Design the former that carries and insulates one coil of a 200 V servo motor. Twelve go in each motor, 4,800 a year.

- It slides from outside on a steel tooth 3.8 mm wide and 39 mm long. The tooth's shoe ends 16.9 mm from the shaft axis, and the yoke begins at 24.5 mm.
- Teeth stand 30° apart, so half of each slot belongs to the next coil. A paper 0.26 mm thick parts the two from 18 mm outward.
- The coil has 52 turns of wire 0.46 mm over its enamel.
- Its two ends go to 1 mm square pins, 6.2 mm apart and 23.9 mm from the axis. A connection board lies 25.3 mm from the tooth's middle, measured along the shaft, and is soldered to them.
- The winding may reach 130 °C.

Thousands a year justify a mould. Glass-filled PA6 of V0 grade gives stiff 0.8 mm walls next to hot copper and soldered pins.

The winding space is 4.9 mm between flanges, which takes ten turns of 0.46 mm side by side. The inner flange is 9 mm wide and the outer 11.8. They follow the wedge of the slot and stay on their own side of its centreline.

The hole is 4.0 × 39.6 mm at its outer end, so the bobbin slides over a stack that varies a little. It widens by 0.5° a side toward the shaft, for the slide that forms it. The flanks of the body have the same draft, since two mould halves part along the tooth's middle.

At one end a block 2.4 mm thick holds both pins, 2.8 mm deep. The plastic is moulded round them and fills their notches, so the pull of the wire can't draw them out. The tube's outer edges are rounded by 0.8 mm to spare the enamel.

The part in CadQuery (millimetres):

```python
"""Bobbin. Moulded round its two pins."""

import math

import cadquery as cq

SHEET = 0.5
SHEETS = 78
STACK = SHEET * SHEETS
TOOTH_W = 3.8
BOBBIN_WALL, BOBBIN_DRAFT = 0.8, 0.5
TOOTH_PLAY, STACK_PLAY = 0.2, 0.6  # of a bobbin on its tooth, across and along
BOBBIN_IN, BOBBIN_OUT = 17, 23.5
BOBBIN_IN_HALF, BOBBIN_OUT_HALF, BOBBIN_END = 4.5, 5.9, STACK / 2 + 4.3
COIL_IN, COIL_OUT = BOBBIN_IN + BOBBIN_WALL, BOBBIN_OUT - BOBBIN_WALL
TUBE_W, TUBE_L = TOOTH_W + TOOTH_PLAY + 2 * BOBBIN_WALL, STACK + STACK_PLAY + 2 * BOBBIN_WALL
BLOCK_T, BLOCK_HALF, BLOCK_H, BLOCK_TOP = 2.4, 4.6, 4, STACK / 2 + 5  # carries the pins
PIN, PIN_L, PIN_SEAT, PIN_X = 1, 6, 2.8, 3.1
PIN_WAIST, PIN_WAIST_L = 0.7, 0.8  # keys the pin in the plastic
PIN_Y = COIL_OUT + BLOCK_T / 2


def bobbin_body():
    """The bobbin of the top tooth without its holes, about the middle of the stack."""
    body = (
        cq.Workplane("YZ")
        .center((COIL_IN + COIL_OUT) / 2, 0)
        .rect(COIL_OUT - COIL_IN + BOBBIN_WALL, TUBE_L)
        .extrude(TUBE_W / 2, taper=BOBBIN_DRAFT)
        .faces(">X")
        .edges("|Y")
        .fillet(BOBBIN_WALL)
    )
    for start, half in ((BOBBIN_IN, BOBBIN_IN_HALF), (COIL_OUT, BOBBIN_OUT_HALF)):
        flange = (
            cq.Workplane("YZ")
            .center(start + BOBBIN_WALL / 2, 0)
            .rect(BOBBIN_WALL, 2 * BOBBIN_END)
            .extrude(half, taper=BOBBIN_DRAFT)
        )
        body = body.union(flange)
    block = (
        cq.Workplane("YZ")
        .center(COIL_OUT + BLOCK_T / 2, BLOCK_TOP - BLOCK_H / 2)
        .rect(BLOCK_T, BLOCK_H)
        .extrude(BLOCK_HALF, taper=BOBBIN_DRAFT)
    )
    body = body.union(block)
    return body.union(body.mirror("YZ"))


def tooth_room():
    """The bobbin's hole, which widens toward the shaft."""
    depth = BOBBIN_OUT - BOBBIN_IN
    widening = 2 * depth * math.tan(math.radians(BOBBIN_DRAFT))
    width, length = TOOTH_W + TOOTH_PLAY, STACK + STACK_PLAY
    return (
        cq.Workplane("XZ", origin=(0, BOBBIN_OUT, 0))
        .rect(width, length)
        .workplane(offset=depth)
        .rect(width + widening, length + widening)
        .loft(ruled=True)
    )


PIN_FEET = [(side * PIN_X, PIN_Y, BLOCK_TOP - PIN_SEAT) for side in (1, -1)]


def make_bobbin_pin():
    pin = (
        cq.Workplane("XY")
        .box(PIN, PIN, PIN_L, centered=(True, True, False))
        .faces(">Z")
        .edges()
        .chamfer(0.2)
    )
    notches = (
        cq.Workplane("XY", origin=(0, 0, PIN_SEAT / 2))
        .pushPoints([(side * (PIN + PIN_WAIST) / 4, 0) for side in (1, -1)])
        .rect((PIN - PIN_WAIST) / 2, PIN)
        .extrude(PIN_WAIST_L / 2, both=True)
    )
    return pin.cut(notches)


bobbin = bobbin_body().cut(tooth_room())
for foot in PIN_FEET:
    bobbin = bobbin.cut(make_bobbin_pin().translate(foot))

result = bobbin
```
